- Closes an opening in the rear wall of a slide stainer and carries the two water valves. It also ties the plastic housing to the chassis.
- Datum: middle of the opening at bench level, seen from outside; x right, y up the wall.
- Housing: opening 98 mm wide, top at y 127, open at the bottom. The panel lies against the wall's inner face. M4 screws come through the wall at (-37, 135), (35, 135), (-58, 33) and (59, 52).
- Chassis flange behind: M4 threads at (-38, 35) and (40, 35).
- Two valve plates, 94 x 39, lie on the outside at y 101 and 61.5, each with M3 screws 82 x 27 apart. Behind each plate, flush with it, sits a valve body 62 x 24, its middle at x -1.
- Loads: 20 N when a hose is plugged in; 98 N if the 20 kg machine is lifted by its housing and half hangs here.
- Tap water and solvent splashes. 150 a year.

Everything mounts in one plane, so this is a flat plate, laser-cut from 2 mm DC01 steel. Powder coating protects it from water.

- It measures 132 x 116 mm, from y 25 to 141. It overlaps the opening by 17 mm at each side and 14 mm at the top, which gives room for the housing's screws.
- One window, 72 x 72 mm, lets both valve bodies sit directly against their plates, with 4 mm or more around them. The plates cover it by 11 mm at each side.
- An M4 thread in 2 mm sheet would have 2 / 0.7 = 2.9 turns. The holes are therefore sized for press-in nuts: 5.4 mm for the housing's four screws, 4.2 mm for the plates' eight. Their seats stay free of powder.
- Two 4.5 mm holes take the screws into the chassis. With 98 N on them, the sheet bears 98 / (2 x 4 x 2) = 6 MPa.

The model, in CadQuery:

```python
"""Water panel, seen from outside. The brief's datum, the middle of the opening at bench level, lies at x -192, y 0."""

import cadquery as cq

CLEAR = {2.5: 2.7, 3: 3.4, 4: 4.5, 5: 5.5, 6: 6.6}  # clearance holes
CLINCH = {3: 4.2, 4: 5.4}  # holes for self-clinching nuts


def grid(dx, dy, x=0, y=0):
    return [(x + i * dx / 2, y + j * dy / 2) for i in (-1, 1) for j in (-1, 1)]


PANEL_T, PANEL_X, PANEL, PANEL_Y = 2, 192, (132, 116), 83
WALL_SCREWS, FOOT_SCREWS = [(157, 135), (229, 135), (133, 52), (250, 33)], [(152, 35), (230, 35)]
PLATE_YS = (101, 61.5)
PLATE_SCREWS = [point for y in PLATE_YS for point in grid(82, 27, -PANEL_X, y)]
VALVE_WINDOW = (72, 72)


def holes(points, d):
    """Round cutters through the panel."""
    return cq.Workplane("XY").pushPoints(points).circle(d / 2).extrude(PANEL_T)


def rounded_plate(x, y, size, r):
    return (
        cq.Workplane("XY")
        .center(x, y)
        .rect(*size)
        .extrude(PANEL_T)
        .edges("|Z")
        .fillet(r)
    )


result = (
    rounded_plate(-PANEL_X, PANEL_Y, PANEL, 3)
    .cut(holes([(-x, y) for x, y in WALL_SCREWS], CLINCH[4]))
    .cut(holes([(-x, y) for x, y in FOOT_SCREWS], CLEAR[4]))
    .cut(rounded_plate(-PANEL_X, sum(PLATE_YS) / 2, VALVE_WINDOW, 2))
    .cut(holes(PLATE_SCREWS, CLINCH[3]))
)
```
